Where a robot's harness crosses a pitch joint it must hang in a loop, so that only a wide bend flexes. Design the piece that starts that loop. Positions are distance from the link's middle, then height; the joint's axis is at 100.

- Harness: 6 mm diameter. A flexing bend needs a radius of 21 mm; one that lies still may go down to 15 mm.
- It arrives at (49, 39), against the inside of a flat side skin, running outward. It must leave near (63, 16), pointing down.
- Skin: 2 mm thick, with two 3.4 mm holes at (78, 20) and (78, 33), reached from outside.
- Room: 13 mm from the skin to a pinion housing; a bevel wheel turns above height 37; a wall ends at distance 54.
- The joint swings ±60°, and the clip must keep that motion out of the bend above it.
- Forty pieces a year.

A straight clip would leave the harness pointing at the joint, and the turn downward would flex with every swing. So the groove itself is curved. It follows a radius of 18 mm, three harness diameters, about a centre at (46, 21), and holds the harness over 30° of that arc. This bend lies still, so it may be tighter than the 21 mm that the moving loop needs.

The groove is 6 mm wide and 5.5 mm deep and open toward the skin, which closes it: the harness is trapped as the clip is screwed down. Behind the groove 3 mm of material remains, 8.5 mm in all, well inside the 13 mm of room.

The groove is shallower than the harness is thick, so the skin nips the harness by 0.5 mm. In a groove 6 mm deep nothing would squeeze it, and the joint's swing could slide it to and fro and flex the bend above.

An arm rises to height 36.5, just under the bevel wheel, to reach the second hole. Both holes are 2.3 mm, for 2.9 mm tapping screws from outside.

A curved groove suits powder printing in PA12.

CAD program (build123d, mm):

```python
"""Harness clip. Holds the harness against the side skin and turns it downward, so that only a wide, hanging loop follows the pitch joint.
Distance from the link's middle runs toward -Y, and height along Z; the skin's inside is at x = 34."""

from math import cos, radians, sin
from build123d import *

SKIN = 2
HARNESS_D = 6
LINK_R = 36
DECK_R = LINK_R - SKIN
HARNESS_CLIP = (78, 26.5)
HARNESS_CLIP_SCREW = 6.5
HARNESS_BEND, HARNESS_BEND_AT, HARNESS_GRIP = 18, (46, 21), 15  # radius and centre of the clip's groove, and half of its angle
HARNESS_NIP = 0.5  # the groove is so much shallower than the harness, which the skin squeezes


def polar(r, angle):
    return r * cos(radians(angle)), r * sin(radians(angle))


X = Vector(1, 0, 0)


def facing(point, z_dir, x_dir=None):
    return Location(Plane(point, x_dir=x_dir, z_dir=z_dir))


def slab(points, low, high, plane=Plane.XY, radius=0.0, mode=Mode.ADD):
    """Extrudes a polygon between two heights over a plane."""
    with BuildSketch(plane.offset(low)) as outline:
        Polygon(*points, align=None)
        if radius:
            fillet(outline.vertices(), radius)
    extrude(outline.sketch, high - low, dir=plane.z_dir, mode=mode)


def cut_holes(places, section):
    tool = Solid.revolve(Face(Wire.make_polygon([(r, 0, z) for r, z in section])), 360, Axis.Z)
    with Locations(*places):
        add(tool, mode=Mode.SUBTRACT)


def holes(places, d, depth, blind=False):
    """Plain holes, or threads that run through; a blind one ends in the drill's point."""
    cut_holes(places, [(0, 0), (d / 2, 0), (d / 2, -depth), (0, -depth - 0.3 * d * blind)])


HARNESS_CLIP_SCREWS = [facing((LINK_R, -HARNESS_CLIP[0], HARNESS_CLIP[1] + s * HARNESS_CLIP_SCREW), X) for s in (1, -1)]


def on_bend(r, angle):
    """A place along the link and its height, round the centre of the harness's bend."""
    return tuple(centre + off for centre, off in zip(HARNESS_BEND_AT, polar(r, angle)))


y, top = HARNESS_CLIP[0], HARNESS_CLIP[1] + HARNESS_CLIP_SCREW + 3.5
inner, outer = ([on_bend(HARNESS_BEND + s * 5.5, a) for a in (HARNESS_GRIP, -HARNESS_GRIP)] for s in (-1, 1))
outline = [outer[0], *inner, outer[1], (y + 4, outer[1][1]), (y + 4, top), (y - 4, top)]
with BuildPart() as clip:
    slab([(-u, v) for u, v in outline], DECK_R - 8.5, DECK_R, Plane.YZ, 1)
    with BuildSketch(Plane.XY.offset(HARNESS_BEND_AT[1])):
        with Locations((DECK_R, -HARNESS_BEND_AT[0] - HARNESS_BEND)):
            SlotOverall(2 * (HARNESS_D - HARNESS_NIP), HARNESS_D)
    revolve(axis=Axis((0, -HARNESS_BEND_AT[0], HARNESS_BEND_AT[1]), X), mode=Mode.SUBTRACT)
    holes(HARNESS_CLIP_SCREWS, 2.3, 11)

result = clip.part
```
